A glass telescope block, 85 mm across, is lowered by hand into a metal housing with an 86.2 mm bore. On the way down a groove in the block slips over a fixed tube with 0.7 mm of play, and the glass must not hit it. We want three guides on the wall of the bore that keep the block within 0.2 mm of centre.

Heights are from the housing's underside. The bore is plain from 7.75 to 71.5 mm, and a thread begins above. The tube's tip is at 35.5. Silicone pads, 14 mm across, are injected later at three angles, 120 degrees apart. The guides stay in for good, and the housing closes in by 0.02 mm of radius when cold; they may not squeeze the glass. 30 pieces a year.

The gap round the glass is 0.6 mm, so a 0.5 mm strip bonded to the bore nearly fills it. Flat across the curve, a 3 mm wide strip leaves 0.07 mm to the glass. With three of them the block can stray by twice that, 0.15 mm, while the tube has 0.7. Cold takes only 0.02 of the 0.07 mm, so the glass stays free.

PET is softer than glass and won't scratch it, and it comes as sheet in this thickness. The strip is 62 mm long. Bonded from 9 to 71 mm, it stays below the thread and guides the block over some 30 mm before the tube's tip enters. At 3 mm wide it leaves plenty of wall for the silicone pads. The corners are rounded to 1 mm, so they don't lift when the glass slides past. A laser cuts the strips without a tool.

The part in build123d (millimetres):

```python
"""Guide strip. y runs up the bore, from 9 mm above the housing's underside; the face at z = 0 is bonded to the bore."""

from build123d import *

GUIDE_STRIP = (3, 62, 0.5)


def block(x0, x1, y0, y1, z0, z1, r=0, mode=Mode.ADD):
    """A rectangle with corners of radius r, extruded along z."""
    with BuildSketch(Plane.XY.offset(min(z0, z1))) as outline:
        with Locations(((x0 + x1) / 2, (y0 + y1) / 2)):
            RectangleRounded(abs(x1 - x0), abs(y1 - y0), r) if r else Rectangle(abs(x1 - x0), abs(y1 - y0))
    extrude(outline.sketch, amount=abs(z1 - z0), mode=mode)


wide, long, thick = GUIDE_STRIP
with BuildPart() as strip:
    block(-wide / 2, wide / 2, 0, long, 0, thick, 1)

result = strip.part
```
